Where a hydraulic cylinder's 40 mm pins pass through the 10 mm side walls of an excavator-like arm, each wall takes up to 54 kN from a welded boss of 69.7 mm diameter. Design a local reinforcement for the outside of the wall, to suit all four places. The boss stands 7 mm proud of the wall at two of them and 10 mm at the others, and its end must stay free for welding and for the pin's retainer. The nearest edge of the wall is 58 mm from the pin's axis, while along the arm there is 220 mm free in one direction. The load reverses with every lift. We need 120 a year.

A flat S355 plate, laser-cut and welded to the wall, thickens it only where the boss bears. At 4 mm it brings the bearing stress from 54,000 / (70 × 10) = 77 MPa down to 55 MPa, and leaves 3 mm of the lower bosses proud for their weld.

Round the 70 mm hole the plate has a radius of 46 mm. That is an 11 mm rim, and it stays 12 mm inside the nearest edge of the wall.

From there it tapers to a tip of 6 mm radius, 125 mm along the arm. The load then passes into the wall gradually along two slanting welds, and the weld that crosses the arm at that end is only about 12 mm wide. One outline serves both hands, because the plate is flat and symmetrical.

The part in CadQuery (millimetres):

```python
"""Pin doubler. A pointed plate round each boss of the jib cylinder's two pins."""

import math
import cadquery as cq

BOSS_D = {25: 44, 28: 44, 30: 54, 34: 54, 35: 60, 40: 70, 44: 70}  # by bore
DOUBLER_T = 4

BORE = 40
EYE_R = 46
TIP_X, TIP_R = 125, 6

# direction from each centre to where the straight flanks touch its arc
c = (EYE_R - TIP_R) / TIP_X
s = math.sqrt(1 - c**2)

result = (
    cq.Workplane("XY")
    .moveTo(EYE_R * c, EYE_R * s)
    .threePointArc((-EYE_R, 0), (EYE_R * c, -EYE_R * s))
    .lineTo(TIP_X + TIP_R * c, -TIP_R * s)
    .threePointArc((TIP_X + TIP_R, 0), (TIP_X + TIP_R * c, TIP_R * s))
    .close()
    .moveTo(0, 0)
    .circle(BOSS_D[BORE] / 2)
    .extrude(DOUBLER_T / 2, both=True)
)
```
